Design the seal that closes the lengthwise slot of a 12 mm air cylinder from inside, against 8 bar and up to 60 °C. Distances are from the bore axis, up the slot. Two flat seats leave the bore on tangents, 34° either side of the slot. The slot's neck is 2.6 wide and ends at 7.65, where it widens to 3.2 with rounded edges.

As the piston passes at up to 1.2 m/s, a 2.2 wide ramp, running at 8.7 in the slot, presses the band 5 mm inward over 18 mm of length, and the piston's back then lifts it into place again. The band must hold itself in the slot with no pressure on. The barrel is 443 long; caps leave 4 mm of room for a tail at each end, and an M2 set screw comes down the slot just inside each end of the barrel to clamp it. 1,500 pieces a year.

The band has to bend, snap in and seal along its whole length, so it is one extruded polyurethane profile, cut to 450 mm. The dip takes up 1.8 mm, and 2.6 mm stands out at each end, to hold it taut by while it is clamped.

Its underside continues the bore's curve, so the piston seals run on over it. The web is 1 mm thick in the middle. The lips spread to 5.4 and taper to about 0.05, so pressure lays them on the seats.

Two ribs, each 0.5 thick, stand up in the neck with 0.1 clearance a side. Their barbs measure 2.9 over the tips against the 2.6 neck: the ribs bend in to pass, then hook behind it. The gap between them is 1.4, so the M2 screw forces them apart and against the neck.

The dip's arcs have a radius of about 17.5 mm. The rib tops strain most, 1.6/17.5 = 9 %.

The model, in CadQuery:

```python
"""Sealing band. Polyurethane of 55 Shore D, extruded straight and drawn relaxed.
Wherever the piston stands, its ramps press the band 5 down over 18 of length, and its back lays it in the slot again."""

import math
import cadquery as cq

bore_d = 12
seat_angle = 34  # the band's seats leave the bore on tangents, this far either side of the slot
slot_w = 2.6
slot_to = 7.65
band_l = 450
band_w = 5.4
band_web = 7
band_top = 8.5
rib_t, rib_play, barb, barb_land, rib_tip = 0.5, 0.1, 0.25, 0.1, 0.1
band_play = 0.2


def tan(degrees):
    return math.tan(math.radians(degrees))


def both_sides(half):
    """A closed outline from its right half."""
    return [*half, *[(-a, b) for a, b in reversed(half)]]


def band_seat(v):
    return v, bore_d / 2 / math.cos(math.radians(seat_angle)) - v * tan(seat_angle)


def band_section():
    """Two lips that taper to 0.05 and lie on the seats whatever their width, and two ribs that bend in to let their barbs through the slot's neck."""
    tip, outer = (band_w / 2, math.sqrt(bore_d**2 - band_w**2) / 2), slot_w / 2 - rib_play
    inner = outer - rib_t
    half = [tip, band_seat(band_w / 2), band_seat(outer), (outer, slot_to), (outer + barb, slot_to + barb), (outer + barb, slot_to + barb + barb_land),
            (outer - rib_tip, band_top), (inner + rib_tip, band_top), (inner, band_top - rib_tip), (inner, band_web + band_play), (inner - band_play, band_web)]
    return cq.Workplane("YZ").polyline(both_sides(half)).threePointArc((0, bore_d / 2), tip).close()


band = band_section().extrude(band_l / 2, both=True)

result = band
```
